Solvent vapour has to cross an electrics bay without getting into it. It comes from an opening in a steel partition and goes to a stainless filter box, whose 1.5 mm wall faces the partition 67.5 mm away. Your part bridges that distance.

Take the middle of the box wall as datum. The wall is 246 mm long and 42 mm high; the passage is centred 9 mm towards the cabinet's front and 2 mm up. Openings in both walls will be cut to suit you. A fan beyond the box sucks, so small gaps leak inwards. Keep at least 2,500 mm² free, besides a 9 mm exhaust hose that runs through. The box goes into the cabinet from the rear with your part already on it, sliding past the partition's face. There is no load but its own weight. We build 400 a year.

This is a short duct with a constant section, so a length of rectangular tube does it with two saw cuts and no bending. I take stainless 304, 120 x 30 x 2 mm, which stands solvent vapour and welds to the stainless box.

Inside it measures 116 x 26 mm, about 3,010 mm². The hose takes 64 mm² of that, which leaves some 2,950 mm². The flat shape suits a wall only 42 mm high: the tube leaves metal above and below for the weld.

It is 67 mm long. One end butts against the box and is welded all round; the other stops 0.5 mm short of the partition. That gap lets the box slide in from the rear without scraping. It needs no seal, since the fan's suction draws air in through it.

The part in CadQuery (millimetres):

```python
"""Intake neck. Brings the fan's suction across to the opening in the partition.

x runs to the right from the cabinet's middle: the partition's face is at -14, the box wall at 53.5.
y (to the rear) and z (up) start on the neck's axis, 9 mm in front of the wall's middle and 2 mm above it.
"""

import cadquery as cq

T = 1.5
THICK = 2
FLOAT = 0.5
POT_X = -169
STAND_X = 155                                   # POT_X + STAND_X is the partition's face
DUCT_X = 178
DUCT_HALF = 123
INTAKE = (2 * DUCT_HALF + 2 * T, 246, 42)
INTAKE_NECK = (120, 30)


def oblong(length, width, radius, x0, x1):
    """A rounded rectangle, raised along x from x0 to x1."""
    return (
        cq.Workplane("YZ", origin=(x0, 0, 0))
        .rect(length, width)
        .extrude(x1 - x0)
        .edges("|X")
        .fillet(radius)
    )


NECK_ENDS = POT_X + STAND_X + FLOAT, DUCT_X - INTAKE[0] / 2

outer = oblong(*INTAKE_NECK, 2 * THICK, *NECK_ENDS)
bore = oblong(*[v - 2 * THICK for v in INTAKE_NECK], THICK, *NECK_ENDS)

result = outer.cut(bore)
```
